On top of a small robot arm's turntable, this piece carries the shoulder: a servo on one side and a fixed M3 x 25 hexagon bolt, the idler pivot, on the other. It lies on a 24-sided cup 100 mm across, and the datum is the turning axis on that face: the shoulder axis runs along y at x -10.25, z 17; the servo's case, 40.5 x 20, is centred at x 0 and reaches y 16, with its flange's rear face at y -11 and screws at x ±24.5, z 12 and 22. Arm plates swing outside y -30 and y 29 and come down to z 2.3, four horn screws pass at radius 8, two screws come up from the cup at x ±30, y -5.5, and three flat leads go down an 8 x 13 slot at x 13, y 23. The servo stalls at 1.08 N m; 100 pieces a year, for indoor use.

Servo and idler bolt must share one axis, so both supports grow from one PLA print. It lies flat on the bed with posts and lug up, and five walls round the screws strengthen the upright parts, where load crosses the layers.

The deck is 2 mm thick, which just stays under the swinging plates. Two posts, 14 x 11 mm, stand behind the servo's flanges, and their 49 mm screw spacing turns the stall torque into 22 N a side. Two ribs, 5 mm high, lie under the case and set the shaft level with the bolt.

The idler lug is 6 mm thick and ends 0.6 mm short of the arm's plate. A hexagon pocket on its inner face stops the bolt from turning, and a 1.8 mm well outside takes a thin nut. An ISO 4035 M3 nut is up to 1.8 mm high, so in a 1.5 mm well it could stand 0.3 mm proud and halve the gap to the plate. The deeper well leaves 2.2 mm between it and the pocket.

The cup's two screws run up into the posts, where there is depth for thread. The lead slot's upper edge is eased, because the leads bend there. A shallow name panel lies on the -y side.

The part in CadQuery (millimetres):

```python
"""Turntable deck. Origin: the middle of the face that lies on the cup."""

from math import cos, radians, sin
import cadquery as cq

SHOULDER_X, SHOULDER_Z = -10.25, 72   # the shoulder servo's case is centred on the turntable
FIT = 0.2                        # play a side between the servo's case and the posts
M3_SNUG = 3.2
THIN_NUT = 1.8                   # ISO 4035 M3, at its highest
HEAD_H, HEAD_POCKET = 2, 5.8     # ISO 4017 M3
BIG_PILOT = 2.3
SMALL_CLEAR = 2.5
PLATE_FLOAT = 0.6
SERVO_L, SERVO_W, SERVO_OFFSET = 40.5, 20, 10.25   # the case's middle lies this far from the shaft
SERVO_PITCH_L = 49
SERVO_PITCH_W = 10
HORN_TOP = 19
HORN_SCREW_R = 8
SERVO_HOLES = [(SERVO_OFFSET + i * SERVO_PITCH_L / 2, j * SERVO_PITCH_W / 2) for i in (-1, 1) for j in (-1, 1)]
TABLE_SIDES = 24
CUP_TOP = 55
DECK_TOP = 57
DECK_R = 48.5
CABLE_SLOT, CABLE_SLOT_AT, SLOT_EASE = (8, 13), (13, 23), 0.6
NAME_PANEL, NAME_PANEL_AT, PANEL_DEPTH = (63, 12.5), (0, -29), 0.8
POST_L, POST_T, POST_TOP, POST_ROUND = 14, 11, 81, 8
POST_SCREW_REACH = 30            # two screws come up into the posts, this far from the servo's middle
SERVO_RIB, SERVO_RIB_PITCH = (3, 22), 32   # the shoulder servo lies on two ribs, level with the idler bolt
LUG_R, LUG_T, LUG_TOP = 16.5, 6, 81
DRIVEN_Y = -30
IDLER_Y = 29
NUT_WELL_D = 9
FLANGE_Y = DRIVEN_Y + HORN_TOP                    # rear face of the servo's flange
LUG_Y = IDLER_Y - PLATE_FLOAT - LUG_T             # inner face


def level(z):
    return cq.Workplane("XY", origin=(0, 0, z))


def side(y):
    """The plane at y whose sketch axes are x and z; its normal is -y."""
    return cq.Workplane("XZ", origin=(0, y, 0))


def polar(r, angle):
    return r * cos(radians(angle)), r * sin(radians(angle))


def row(count, pitch):
    return [(k - (count - 1) / 2) * pitch for k in range(count)]


SERVO_MIDDLE = SHOULDER_X + SERVO_OFFSET
POST_SCREWS = [(SERVO_MIDDLE + x, FLANGE_Y + POST_T / 2) for x in row(2, 2 * POST_SCREW_REACH)]
TABLE_HORN_SCREWS = [polar(HORN_SCREW_R, 90 * k) for k in range(4)]

deck_t, axis_z = DECK_TOP - CUP_TOP, SHOULDER_Z - CUP_TOP
deck = level(0).polygon(TABLE_SIDES, 2 * DECK_R).extrude(deck_t).faces(">Z").edges().chamfer(0.6)
name_panel = (
    level(deck_t).center(*NAME_PANEL_AT).rect(*NAME_PANEL).extrude(-PANEL_DEPTH)
    .edges("|Z").fillet(1)
)
deck = deck.cut(name_panel)

# Posts for the shoulder servo's flanges
posts = (
    side(FLANGE_Y).center(SERVO_MIDDLE, 0)
    .rect(SERVO_L + 2 * FIT + 2 * POST_L, POST_TOP - CUP_TOP, centered=(True, False))
    .extrude(-POST_T)
    .edges("|Y and >Z").fillet(POST_ROUND)
    .cut(side(FLANGE_Y).center(SERVO_MIDDLE, 0).rect(SERVO_L + 2 * FIT, 2 * POST_TOP).extrude(-POST_T))
    .cut(
        side(FLANGE_Y)
        .pushPoints([(SHOULDER_X + x, axis_z + z) for x, z in SERVO_HOLES])
        .circle(BIG_PILOT / 2).extrude(-POST_T)
    )
)
ribs = (
    level(0)
    .pushPoints([(SERVO_MIDDLE + x, FLANGE_Y) for x in row(2, SERVO_RIB_PITCH)])
    .box(*SERVO_RIB, axis_z - SERVO_W / 2, centered=(True, False, False))
)

# Lug for the idler bolt
spring = LUG_TOP - CUP_TOP - LUG_R
lug = (
    side(LUG_Y)
    .moveTo(SHOULDER_X - LUG_R, 0)
    .lineTo(SHOULDER_X - LUG_R, spring)
    .threePointArc((SHOULDER_X, spring + LUG_R), (SHOULDER_X + LUG_R, spring))
    .lineTo(SHOULDER_X + LUG_R, 0)
    .close()
    .extrude(-LUG_T)
    .cut(side(LUG_Y).center(SHOULDER_X, axis_z).circle(M3_SNUG / 2).extrude(-LUG_T))
    .cut(side(LUG_Y).center(SHOULDER_X, axis_z).polygon(6, HEAD_POCKET / cos(radians(30))).extrude(-HEAD_H))
    .cut(side(LUG_Y + LUG_T).center(SHOULDER_X, axis_z).circle(NUT_WELL_D / 2).extrude(THIN_NUT))
)
deck = deck.union(posts).union(ribs).union(lug)

horn_screws = level(0).pushPoints(TABLE_HORN_SCREWS).circle(SMALL_CLEAR / 2).extrude(deck_t)
cable_slot = level(0).center(*CABLE_SLOT_AT).rect(*CABLE_SLOT).extrude(deck_t).edges("|Z").fillet(1)
deck = deck.cut(horn_screws).cut(cable_slot)

# The leads bend at the top of their slot, so its edge is eased.
(slot_x, slot_y), (slot_w, slot_l) = CABLE_SLOT_AT, CABLE_SLOT
slot_mouth = cq.selectors.BoxSelector(
    (slot_x - slot_w / 2 - SLOT_EASE, slot_y - slot_l / 2 - SLOT_EASE, deck_t - SLOT_EASE),
    (slot_x + slot_w / 2 + SLOT_EASE, slot_y + slot_l / 2 + SLOT_EASE, deck_t + SLOT_EASE),
    boundingbox=True,
)
deck = deck.edges(slot_mouth).chamfer(SLOT_EASE)

deck = deck.cut(level(0).pushPoints(POST_SCREWS).circle(BIG_PILOT / 2).extrude(11.5))

result = deck
```
